- Bearing on which a stair climber's track frame swings about a fixed steel axle of 14.95 mm.
- It sits in a 19 mm bore in an aluminium plate 5.5 mm thick. The axle ends 0.5 mm beyond the plate's inner face, with a 1 mm bevel on its end.
- A steel wheel bracket, with a 1.3 mm axle clip on its near face, stands 4.5 mm outside the plate. The screw heads that face it stand 1.5 mm high and must never rub on it.
- Worst radial load: 1.5 kN, on stairs.
- It swings 17° a few times a day and otherwise stands still under load.
- Rain, grit and little greasing.
- 2,000 a year.

Slow, rare movement under load, with dirt about, suits a plain bush better than a ball bearing. Phosphor bronze runs on steel with little grease and does not rust.

The plate alone would give a short bearing, so the bore carries on through a flange and is 7.9 mm long. Less its chamfer and the 0.5 mm that lies over the axle's bevel, 1,500 N / (15 x 6.9 mm) makes 14.5 MPa, which is modest for bronze at this speed.

The flange is 26 mm wide and 2.4 thick. It stands 0.9 mm above the screw heads, so it meets the clip first, and it leaves 0.8 mm of side play.

The outside is 19.04 mm for a press fit, with a lead-in chamfer. The bore is 15.05. Both are turned in one holding, so they run true to each other.

The part in CadQuery (millimetres):

```python
"""Pivot bush."""

import cadquery as cq

LEAD = 0.5  # lead-in chamfers
AXLE_D = 15
FOOT_T = 5.5
BUSH_D = 19
BUSH_FLANGE = 26
BUSH_FLANGE_T = 2.4

BUSH_R, BUSH_BORE = BUSH_D / 2 + 0.02, AXLE_D + 0.05

# half section (radius, z), revolved about Z
bush = (
    cq.Workplane("XZ")
    .polyline([
        (BUSH_BORE / 2, 0),
        (BUSH_R - LEAD, 0),
        (BUSH_R, LEAD),
        (BUSH_R, FOOT_T),
        (BUSH_FLANGE / 2, FOOT_T),
        (BUSH_FLANGE / 2, FOOT_T + BUSH_FLANGE_T),
        (BUSH_BORE / 2 + LEAD, FOOT_T + BUSH_FLANGE_T),
        (BUSH_BORE / 2, FOOT_T + BUSH_FLANGE_T - LEAD),
    ])
    .close()
    .revolve(360, (0, 0, 0), (0, 1, 0))
)

result = bush
```
